This plate is the top of a boat's steering head. Datum: its centre, x starboard, y forward, mm.

M5 screws from above join it to pillars at (−91, −101), (−42, 129), (133, 28) and webs at (±57, 54.5), (±25, −12.5). A bearing housing with a 42 barrel comes up at (0, −80), held from below by three M4 at radius 26.5, from 5°. It pushes sideways with 470 N.

A servo, 10 N·m peak, hangs at (82, −23), turned 26° clockwise: boss 20; M5 at −13 and 52 along its case, ±15 across; a lead with a 17 plug at 39 along.

On top are two M6 stop posts at (−41, −89) and (23, −45), and a cover with a 336 rim and eight M4 on a 324 circle, from 263°.

Salt air; sixty a year.

Everything here is a hole in one plane, and the bearing pushes along that plane. So a flat disc is enough: 4 mm aluminium 5052, laser-cut and anodised. At the bearing, 470 N on 42 × 4 mm is under 3 MPa.

One laser setting places bearing, servo and stops together, which keeps the steering linkage true. The barrel's hole is 42.4 mm and the servo's 20.4 mm. The lead's hole is 19 mm, so its plug passes through.

The housing's three M4 screws and the cover's eight are tapped into the plate, nearly six turns each, so they need no nuts. The other screws pass through clearance holes.

The disc is 332 mm across and hides under the cover's rim. That leaves only 2 mm of metal outside the cover's threads, enough for a light cover. Three windows of 96, 80 and 50 mm save about 0.15 kg.

The part in build123d (millimetres):

```python
"""Head plate."""

from math import acos, cos, degrees, radians, sin
from build123d import *

def sind(angle):
    return sin(radians(angle))


def cosd(angle):
    return cos(radians(angle))


def polar(radius, angle):
    return radius * cosd(angle), radius * sind(angle)


def ring(radius, count, first=0):
    """Evenly spaced places on a circle."""
    return [polar(radius, first + 360 * k / count) for k in range(count)]


SIDES = (-1, 1)  # port, starboard
PLATE = 4
CLEAR = {3: 3.4, 4: 4.5, 5: 5.5, 6: 6.6}
SIGNAL = (12, 12, 18, 17, 58)  # M12, IEC 61076-2
HEAD_Y = -138
HEAD_D = 332
STEER_AFT = 80
STEER_Y, STEER_RANGE = HEAD_Y - STEER_AFT, 40
PILLARS = [polar(136, angle) for angle in (228, 108, 12)]
WEB_SCREWS = (-37, 37)
WEB_X, WEB_Y, WEB_SPLAY = 41, 21, 25  # the webs stand in a vee, to brace the bearing at every helm
HEAD_WINDOWS = [((-96, -10), 96), ((12, 98), 80), ((104, 66), 50)]  # centre, across
SPACER_D = 16
DOME_SCREWS = ring(162, 8, 263)
UPPER_BARREL_D = 42
UPPER_SCREWS = ring(26.5, 3, 5)
LINK_L = 100
LINK_TURN = 35
ARM_W = 18
STOP_R, STOP_SPARE = 42, 4  # the stop posts' radius about the bearing, and the degrees they leave beyond the steering range
STOP_TURN = STEER_RANGE + STOP_SPARE + 90 - degrees(acos((ARM_W + SPACER_D) / 2 / STOP_R))
STOPS = [polar(STOP_R, LINK_TURN + 90 + side * STOP_TURN) for side in SIDES]
SERVO_TURN = -26
SERVO_BOSS_D = 20
SERVO_LEAD = 39
SERVO_SCREWS = [(x, y) for x in (-13, 52) for y in (-15, 15)]


def level(points, z):
    return [Pos(x, y, z) for x, y in points]


def pierce(points, d):
    """Round holes in a sketch."""
    with Locations(*points):
        Circle(d / 2, mode=Mode.SUBTRACT)


HEAD = Pos(0, HEAD_Y)
STEER = Pos(0, STEER_Y)
STEER_ON_HEAD = Pos(0, -STEER_AFT)
SERVO_SHAFT = STEER * Pos(*polar(LINK_L, LINK_TURN))
SERVO_ON_HEAD = HEAD.inverse() * SERVO_SHAFT * Rot(Z=SERVO_TURN)
WEBS_ON_HEAD = [Pos(side * WEB_X, WEB_Y) * Rot(Z=90 - side * WEB_SPLAY) for side in SIDES]
WEB_FEET = [tuple((web * Pos(x, 0)).position)[:2] for web in WEBS_ON_HEAD for x in WEB_SCREWS]

with BuildPart() as plate:
    with BuildSketch():
        Circle(HEAD_D / 2)
        pierce([STEER_ON_HEAD], UPPER_BARREL_D + 0.4)
        pierce([STEER_ON_HEAD * Pos(x, y) for x, y in UPPER_SCREWS] + level(DOME_SCREWS, 0), 4)
        pierce([STEER_ON_HEAD * Pos(x, y) for x, y in STOPS], CLEAR[6])
        for centre, d in HEAD_WINDOWS:
            pierce([centre], d)
        pierce([SERVO_ON_HEAD], SERVO_BOSS_D + 0.4)
        pierce([SERVO_ON_HEAD * Pos(SERVO_LEAD, 0)], SIGNAL[3] + 2)  # passes the servo's plug
        pierce([SERVO_ON_HEAD * Pos(x, y) for x, y in SERVO_SCREWS] + level(PILLARS + WEB_FEET, 0), CLEAR[5])
    extrude(amount=PLATE)

result = plate.part
```
